Inside a trailer mover's aluminium body, 104 mm wide, a removable floor carries the control board in front and lets a 0.8 kg battery slide in behind. It runs in side slots 2.4 mm high and 5 mm deep, between end caps 310.6 mm apart. From its middle, with forward negative, it takes a board on four press-in standoffs at (±41.5, -101 ± 47.5), needing 4.2 mm holes; two press-in M4 nuts at (±23, 2.5), needing 5.4 mm; and two cable grommets at (±28, -18), needing 22 mm. The live pins of fuse, relay and battery plug hang under the board and need a round-cornered window in any metal below, 14 mm to each side of the centre line and from -103 to -57, and two heat pads, 30 × 14 mm at (±30.6, -73), must shed the heat of the motor bridges. Build 1,500 a year.

Heat picks the material. A 2 mm sheet of 5052 takes the warmth from the pads, spreads it and hands it to the body along both slots. A plastic tray would keep it under the board.

The blank is flat, 103 × 310 mm, so laser cutting finishes it in one step and no bend can spoil the fit. It has 0.4 mm of play in the height of the slots and 0.3 mm at each cap, enough to slide and too little to rattle far. Corners of 2 mm radius help it into the slots.

A window of 28 × 46 mm opens the sheet under the pins of fuse, relay and battery plug, which might otherwise touch metal when the board flexes. It stops 1.6 mm short of the heat pads, so they keep their full contact. The remaining holes suit standoffs, nuts and grommets, all of which hold in the bare sheet without welding.

CAD program (FreeCAD, mm):

```python
"""Tray."""

import FreeCAD as App
import Part
from FreeCAD import Vector

SIDES = (-1, 1)
TRAY = (103, 310)
TRAY_T = 2
GROMMET_AT, GROMMET = (28, -18), (19, 22, 26)  # bore, hole, outside: a motor's plug goes through
BOARD_Y = -101
BOARD_HOLES, STANDOFF_D, CLINCH_D = (83, 95), 4.2, 5.4
LIVE_WINDOW, LIVE_WINDOW_Y = (28, 46), 21  # the tray is open under the fuse's blades and the pins of relay and battery plug
BRACKET_SCREW_X = 23
BRACKET_SCREW_Y = 2.5


def both_sides(*points):
    return [(side * x, y) for x, y in points for side in SIDES]


def corners(width, height):
    return both_sides((width / 2, height / 2), (width / 2, -height / 2))


STANDOFFS = [(x, BOARD_Y + y) for x, y in corners(*BOARD_HOLES)]
BRACKET_SCREWS = both_sides((BRACKET_SCREW_X, BRACKET_SCREW_Y))


def rounded_plate(width, height, radius, y=0):
    plate = Part.makeBox(width, height, TRAY_T, Vector(-width / 2, y - height / 2, 0))
    upright = [e for e in plate.Edges if e.BoundBox.ZLength > TRAY_T / 2]
    return plate.makeFillet(radius, upright)


def make_tray():
    """It slides into the body's slots, cools the board and is the battery's floor."""
    cuts = [rounded_plate(*LIVE_WINDOW, 3, BOARD_Y + LIVE_WINDOW_Y)]
    for d, at in ((GROMMET[1], both_sides(GROMMET_AT)), (STANDOFF_D, STANDOFFS), (CLINCH_D, BRACKET_SCREWS)):
        for x, y in at:
            cuts.append(Part.makeCylinder(d / 2, TRAY_T, Vector(x, y, 0)))
    return rounded_plate(*TRAY, 2).cut(cuts)


result = make_tray()
Part.show(result)
```
